On the moving head of a glue dispenser, a coupling turns in an open housing below the motor. Fingers and hoses must be kept out from the front and sides.

Datum: the rear face of the head's mounting plate, at the level of the motor's mounting face.

- The plate is 106 mm wide and 12 mm thick. Each side edge has two M3 threads, 6 mm ahead of the datum, 12 and 52 mm down.
- The housing runs from the datum level to 72 mm down. The motor stands above it, with its front 72 mm ahead of the datum.
- Hoses hang in front, from 80 mm ahead.
- A slide's front plate rises to 76 mm below the datum, where the slide meets its end stop.
- A sensor on the right edge reaches up to 63 mm below the datum and 22 mm forward.
- The head moves at up to 800 mm/s, so weight counts.
- The part comes off for service with the motor in place. 100 a year.

Front and sides are to be closed and the part must pull off forward, so it is a U with two bends. I use 1 mm 5052 aluminium. It bends well without cracking and the cover weighs under 80 g, about a third of the same part in steel.

Inside, the U is 106 mm wide and sits directly on the plate's edges. It is 76 mm deep: 3 mm clear of the motor's front inside, 4 mm clear of the hoses outside. It is 111 mm high, from 74 mm below the motor's face to 37 mm above it. That hides the whole housing and still leaves 2 mm over the slide's front plate at the end stop.

A notch at the right rear, 25 mm long, clears the sensor. It is 12 mm high over its rear 9 mm only, and 3 mm high over the other 16 mm, because only the sensor's rear 8 mm stand high. Were it 12 mm high throughout, a gap 10.5 mm high and 14 mm long ahead of them would let a slim finger in from the side, 42 mm from the coupling, where ISO 13857 asks for 100 mm. The step leaves 1.5 mm there, too little for a finger. Holes of 3.6 mm round the M3 screws allow for bending tolerance. There is also a notch in the upper front edge. The lower one is left whole: the coupling turns little more than 30 mm from it, and behind a slot only 10 mm wide ISO 13857 asks for 80 mm, so a slim finger could reach the coupling from the front. The top and the underside stay open, as the brief asks only for front and sides. With the head down, a finger that hooks up under the front edge is still only about 30 mm from the coupling, so the machine's risk assessment must cover reaching in from there. The cover is powder-coated.

CAD program (FreeCAD, mm):

```python
"""Z cover. The origin is on the outside of the front, at mid-width on the lower edge; y points to the rear, z up.
The brief's datum lies at y = 76, z = 74."""

import FreeCAD as App
import Part
from FreeCAD import Vector

RAM_Y = 42
Z_W = 106
Z_PLATE_T = 12
Z_COVER_ZS, Z_COVER_Y, Z_COVER_T, Z_COVER_HOLES = (1016, 1127), -34, 1, (1038, 1078)
LOOSE = {3: 3.6, 4: 5.5, 5: 6.5, 6: 8, 10: 12}  # hole for each thread size, with room for bending tolerance
RIGHT = Vector(1, 0, 0)
BACK = Vector(0, 1, 0)
UP = Vector(0, 0, 1)


def about(w, h, u=0, v=0):
    """The bounds of a rectangle about its middle."""
    return u - w / 2, u + w / 2, v - h / 2, v + h / 2


def along(edge, way):
    a, b = [v.Point for v in edge.Vertexes]
    return (b - a).cross(way).Length < 1e-6


def block(half_w, front, rear, height, r):
    """A block with its two upright front edges rounded."""
    box = Part.makeBox(2 * half_w, rear - front, height, Vector(-half_w, front, 0))
    return box.makeFillet(r, [e for e in box.Edges if along(e, UP) and abs(e.CenterOfMass.y - front) < 0.001])


def pocket(axis, bounds, start, end, r):
    """A cutter with rounded corners, along x or y."""
    u0, u1, v0, v1 = bounds
    if axis == "x":
        box, way = Part.makeBox(end - start, u1 - u0, v1 - v0, Vector(start, u0, v0)), RIGHT
    else:
        box, way = Part.makeBox(u1 - u0, end - start, v1 - v0, Vector(u0, start, v0)), BACK
    return box.makeFillet(r, [e for e in box.Edges if along(e, way)])


w, h, depth = Z_W / 2 + Z_COVER_T, Z_COVER_ZS[1] - Z_COVER_ZS[0], RAM_Y - Z_COVER_Y

# bends have an inside radius of the sheet's thickness
cover = block(w, 0, depth, h, 2 * Z_COVER_T)
inside = block(w - Z_COVER_T, Z_COVER_T, depth + 10, h + 2, Z_COVER_T)
inside.translate(Vector(0, 0, -1))
cover = cover.cut(inside)

cover = cover.cut(pocket("y", about(46, 32, 0, h), -1, Z_COVER_T + 1, 1))
cover = cover.cut(pocket("x", about(50, 6, depth), 0, w + 1, 2))  # clears the upper sensor
cover = cover.cut(pocket("x", about(18, 24, depth), 0, w + 1, 2))  # its foot stands higher, at the rear only
for z in Z_COVER_HOLES:
    spot = Vector(-w - 1, depth - Z_PLATE_T / 2, z - Z_COVER_ZS[0])
    cover = cover.cut(Part.makeCylinder(LOOSE[3] / 2, 2 * w + 2, spot, RIGHT))

result = cover.removeSplitter()
Part.show(result)
```
